Below the touch screen of a patrol robot sits a rocker switch for automatic or manual running. It is mounted in a front plate, and this part holds that plate on the screen's two struts. Origin: the front plate's centre, x across, y up.

- Struts: 20 mm slotted profile, middles at x ±37.5. They begin at y -4 and run upward. Their front slots take M4 nuts 9 mm long.
- Front plate: 144 x 30 mm, with M4 screws at x ±63, y 0. Its back lies 12 mm in front of the struts.
- Switch: 25 x 12 mm body at the centre, ending 1 mm behind the struts' front faces, with its lead beyond.
- Fingers press the switch many times a day.
- The plate will be taken off now and then to reach the switch.
- Outdoors, under the screen. Three robots a year, one each.

This is a shallow tray, printed in light grey PETG lying on its back, so it needs no support.

The outline follows the plate's 144 x 30 mm, and the depth is the given 12 mm. Inside, a pocket of 114 x 26 leaves 2 mm walls above and below, and a 3 mm floor that two M4 screws clamp to the struts.

Those screws sit 3 mm above the middle, for a reason: the struts begin only 4 mm below it. On the centre line a 9 mm nut would stick half a millimetre out of the slot. Raised by 3, it lies fully inside.

The switch is deeper than the box, so the floor has an opening of 35 x 18 mm. Body and lead pass through it into the gap between the struts.

The ends stay solid for 15 mm. Each holds a heat-set M4 insert for the plate, since threads cut in plastic would wear out if the plate comes off often.

The part in CadQuery (millimetres):

```python
"""Switch box. x and y are measured from the front plate's centre; z = 0 is the box's back, on the struts, and z runs toward the plate."""

import cadquery as cq

RIGHT, LEFT = -1, 1
SIDES = (RIGHT, LEFT)
CLEAR = {2.5: 2.9, 3: 3.4, 4: 4.5, 5: 5.5, 6: 6.6, 8: 9}  # ISO 273 medium
VESA = 75
SWITCH_BOX = (144, 30, 12)
SWITCH_PLATE_SCREW_X = 63
ROCKER_CUT = (25, 12)
BOSS_SEAT = 3
INSERTS = {3: (4, 4), 4: (5, 6), 5: (6, 7)}  # heat-set: hole, length


def rounded(width, height, radius, depth, z=0):
    """A block with rounded upright edges, standing on z."""
    return (
        cq.Workplane("XY", origin=(0, 0, z))
        .rect(width, height)
        .extrude(depth)
        .edges("|Z")
        .fillet(radius)
    )


SWITCH_PLATE_SCREWS = [(s * SWITCH_PLATE_SCREW_X, 0) for s in SIDES]
SWITCH_BOX_SCREWS = [(s * VESA / 2, 3) for s in SIDES]

width, height, depth = SWITCH_BOX
result = (
    rounded(width, height, 2, depth)
    .cut(rounded(2 * SWITCH_PLATE_SCREW_X - 12, height - 4, 2, depth, BOSS_SEAT))
    .cut(rounded(ROCKER_CUT[0] + 10, ROCKER_CUT[1] + 6, 2, depth))
    .faces(">Z")
    .workplane(origin=(0, 0, depth))
    .pushPoints(SWITCH_BOX_SCREWS)
    .hole(CLEAR[4])
    .pushPoints(SWITCH_PLATE_SCREWS)
    .hole(INSERTS[4][0], 9)
)
```
